Holds 200 litres of pesticide mix in an orchard sprayer; 200 a year, with bumps tripling the load. Datum: middle of the resting face's rear edge. The tank rests on a pad (open at the rear, 352 × 117 mm) between lips 694 mm apart; a beam stands 6 mm behind, a padded brace 535 mm ahead. Shelves lie 220 mm up, with 30 mm above them kept for cables. Over these it may reach 518 mm sideways, from 76 mm behind to 385 mm ahead, under tubes at 503 mm. Further ahead, cables cross over the tank 459 mm up. Hold-down bands cross 445 mm either side. A lid ring, 390 mm across with a 320 mm mouth, sits 523 mm up and 160 mm ahead, on twelve M6 screws at 350 mm diameter. Fittings: 34 mm through the floor, 120 mm left and 65 mm ahead; two of 22 mm through the rear wall, 210 mm up, 36 and 190 mm left.

A box between the lips holds less than 169 litres, so the tank spreads over both shelves in wings and reaches 215 litres gross. HDPE resists the chemicals. I have it rotationally moulded, since cast shells are affordable at 200 a year and give a hollow body without seams.

The shells part on the centreline and pull sideways, which frees the overhanging wings. The grooves that stiffen front, rear and top, 10 mm deep, run along that pull. Walls are 5 mm and the main edges have 15 mm radii, so the powder can build up evenly.

An 8 mm trough across the rear of the floor gathers the last liquid at the outlet. The mouth, screw holes and ports are cut after moulding, because moulded openings would not hold their positions. The lid's screw holes are 9 mm, for sealed rivet nuts.

The model, in CadQuery:

```python
"""Spray tank. The brief's datum lies at (0, -315, 210) here; x runs right, y ahead and z up."""

import cadquery as cq

SIDES = (-1, 1)  # left, right
UP = (0, 0, 1)
RIVET_NUT = {4: (6, 15), 6: (9, 11), 8: (11, 14)}  # hole and length; thin walls take these in place of a thread, and the M4 has a closed end
NUT_HOLE = RIVET_NUT[6][0]
IDLER_Z = 230
BEAM = 50
BEAM_Z0 = IDLER_Z - BEAM / 2
TANK_FLOOR_T = 2
PAD_T = 3
TANK_X, WING_X, TANK_Y0, TANK_Y1, WING_Y0, WING_Y1 = 345, 513, -315, 220, -380, 64
TANK_Z0 = BEAM_Z0 + TANK_FLOOR_T + PAD_T
WING_Z0, WING_Z1, STEP_Z, TANK_R, TANK_WALL = 462, 705, 668, 15, 5
LID_Y = -155
NECK_R = 195
NECK_Z = 733
MOUTH_R = 160
LID_SCREW_R = 175
LID_SCREW_COUNT = 12
RIB_R, RIB_DEEP, FRONT_RIB_Z, REAR_RIB_Z, TOP_RIB_Y = 30, 10, (305, 540), 335, (-235, -80)
OUTLET, OUTLET_D, PORT_X, PORT_Z, PORT_D = (-120, -250), 34, (-36, -190), 420, 22
SUMP_X, SUMP_W, SUMP_DEEP = 168, 88, 8  # a trough across the floor's rear, with the outlet in it
SUMP_Z = TANK_Z0 - SUMP_DEEP


def block(x0, x1, y0, y1, z0, z1):
    return (
        cq.Workplane("XY", origin=((x0 + x1) / 2, (y0 + y1) / 2, z0))
        .rect(x1 - x0, y1 - y0)
        .extrude(z1 - z0)
    )


def tank_body():
    """The tank as a solid, with ribs along the mould's pull."""
    off = RIB_R - RIB_DEEP
    body = (
        block(-TANK_X, TANK_X, TANK_Y0, TANK_Y1, TANK_Z0, STEP_Z)
        .union(block(-WING_X, WING_X, WING_Y0, WING_Y1, WING_Z0, WING_Z1))
        .edges()
        .fillet(TANK_R)
    )

    neck = cq.Workplane("XY", origin=(0, LID_Y, WING_Z1)).circle(NECK_R).extrude(NECK_Z - WING_Z1)
    body = (
        body.union(neck)
        .edges("%CIRCLE")
        .filter(lambda e: abs(e.radius() - NECK_R) < 0.01)
        .fillet(12)
    )

    ribs = (
        cq.Workplane("ZY", origin=(WING_X, 0, 0))
        .pushPoints([(z, TANK_Y1 + off) for z in FRONT_RIB_Z] + [(REAR_RIB_Z, TANK_Y0 - off)])
        .circle(RIB_R)
        .extrude(2 * WING_X)
    )
    body = body.cut(ribs)
    for s in SIDES:
        for y in TOP_RIB_Y:
            place = cq.Plane(origin=(s * (NECK_R + 40), y, WING_Z1 + off), xDir=UP, normal=(s, 0, 0))
            body = body.cut(round_nosed(RIB_R, WING_X, place))

    body = body.union(sump())
    part = body.val()
    return body.edges().filter(lambda e: is_sharp(e, part)).fillet(12).clean()


def sump():
    return (
        block(-SUMP_X, SUMP_X, OUTLET[1] - SUMP_W / 2, OUTLET[1] + SUMP_W / 2, SUMP_Z, SUMP_Z + 2 * TANK_R)
        .edges("|Z")
        .fillet(2 * TANK_R)
        .faces("<Z")
        .edges()
        .fillet(TANK_R)
    )


def is_sharp(edge, part):
    middle = edge.positionAt(0.5)
    ways = [face.normalAt(middle) for face in edge.ancestors(part, "Face").Faces()]
    return ways[0].dot(ways[-1]) < 0.99


def round_nosed(r, length, plane):
    bar = cq.Workplane(plane).circle(r).extrude(length)
    return cq.Workplane(plane).sphere(r).union(bar)


tank = tank_body().solids().shell(-TANK_WALL)

lid_top = cq.Workplane("XY", origin=(0, LID_Y, NECK_Z))
mouth = lid_top.circle(MOUTH_R).extrude(-(TANK_WALL + 1))
lid_screws = (
    cq.Workplane("XY", origin=(0, LID_Y, NECK_Z))
    .polarArray(LID_SCREW_R, 0, 360, LID_SCREW_COUNT)
    .circle(NUT_HOLE / 2)
    .extrude(-(TANK_WALL + 1))
)
outlet = cq.Workplane("XY", origin=(*OUTLET, SUMP_Z)).circle(OUTLET_D / 2).extrude(TANK_WALL + 1)
ports = (
    cq.Workplane("XZ", origin=(0, TANK_Y0, 0))
    .pushPoints([(x, PORT_Z) for x in PORT_X])
    .circle(PORT_D / 2)
    .extrude(-(TANK_WALL + 1))
)

result = tank.cut(mouth).cut(lid_screws).cut(outlet).cut(ports)
```
